A hood of about 240 N slides up and down two fixed 30 mm columns. Each column needs a sleeve that carries the rollers and bushes and is welded into the hood's aluminium frame. Make it 390 mm long. The frame's plates grip it 175 to 225 mm from its lower end, in 45.4 mm holes.

Two rollers, 28 mm in diameter and 18 mm wide, run on the column. Their axles lie crosswise, 26 mm from the column's axis and 52 mm from each end. The lower one is behind the column and the upper one in front. Each turns on a stud in a separate aluminium lug, 5 mm thick and 30 mm high, which is welded to the sleeve's flank at the roller's height. They press with 90 N each, three times that over bumps.

A plastic bush, 38.08 mm outside and 25 mm long, presses into each end. A radial M4 screw 12 mm from the end secures it. Ten a year, used outdoors.

I start from 6063-T6 tube, 45 mm outside and 37 mm inside, which fits the frame's plates and welds to them. The bore clears the column by 3.5 mm all round, so only rollers and bushes ever touch it.

Each end is faced and bored to 38 mm for 27 mm, with a small lead-in. That gives the bush 0.08 mm of interference and room behind it. A plastic press fit can creep, hence the hole for an M4 screw through the wall.

The rollers reach to 12 mm from the column's axis, well inside the tube. A milled window at each one removes everything beyond 8 mm from the axis, over a height of 30 mm, 1 mm more than the roller above and below. The windows face opposite ways, as the rollers do.

Bending is greatest near the frame's plates, where the tube is whole: 270 N x 123 mm = 33 Nm, or 7 MPa. At the windows it is close to nothing.

The model, in build123d:

```python
"""Sleeve."""

from build123d import *

RIGHT = (1, 0, 0)
SLEEVE_D = 45
SLEEVE_BORE = 37
SLEEVE_SEAT = 38
SLEEVE_L = 390
BUSH_L = 25
BUSH_SCREW_Z = 12  # a screw keeps each bush from creeping out
ROLLER_Z = 52  # from the sleeve's ends
ROLLER_WINDOW = (30, 8)  # height of the cut in the sleeve, and its floor from the axis


def spot(way, x, y, z):
    """A point on a face, with its z axis along the way out of that face."""
    return Location(Plane((x, y, z), z_dir=way))


def on(place, spots):
    return [place * s for s in spots]


BUSH_ENDS = [Location(), Pos(0, 0, SLEEVE_L) * Rot(180, 0, 0)]
BUSH_SCREW = spot(RIGHT, SLEEVE_D / 2, 0, BUSH_SCREW_Z)
SLEEVE_SCREWS = [end * BUSH_SCREW for end in BUSH_ENDS]


def block(x0, x1, y0, y1, z0, z1, mode=Mode.ADD):
    with Locations(((x0 + x1) / 2, (y0 + y1) / 2, (z0 + z1) / 2)):
        Box(abs(x1 - x0), abs(y1 - y0), abs(z1 - z0), mode=mode)


def barrel(d, z0, z1, at=(Location(),), mode=Mode.ADD):
    """A cylinder along the z axis of each place."""
    with Locations(*(place * Pos(0, 0, (z0 + z1) / 2) for place in at)):
        Cylinder(d / 2, abs(z1 - z0), mode=mode)


def holes(spots, d, at=Location(), under=7, over=9):
    """Holes through the wall at each spot; at is the piece's own place among the spots."""
    barrel(d, -under, over, on(at.inverse(), spots), Mode.SUBTRACT)


def turned(profile):
    """A profile of (diameter, z) revolved about z."""
    with BuildSketch(Plane.XZ) as half:
        Polygon(*((d / 2, z) for d, z in profile), align=None)
    revolve(half.sketch, Axis.Z)


SEAT_PROFILE = [(SLEEVE_SEAT + 1, 0), (SLEEVE_SEAT, 0.5), (SLEEVE_SEAT, BUSH_L + 2), (SLEEVE_BORE, BUSH_L + 2.5)]

with BuildPart() as sleeve:
    turned([(SLEEVE_D, SLEEVE_L), (SLEEVE_D, 0), *SEAT_PROFILE, *((d, SLEEVE_L - z) for d, z in reversed(SEAT_PROFILE))])
    holes(SLEEVE_SCREWS, 4)
    height, floor = ROLLER_WINDOW
    for s, z in ((1, ROLLER_Z), (-1, SLEEVE_L - ROLLER_Z)):
        block(-SLEEVE_D, SLEEVE_D, s * floor, s * SLEEVE_D, z - height / 2, z + height / 2, Mode.SUBTRACT)

result = sleeve.part
```
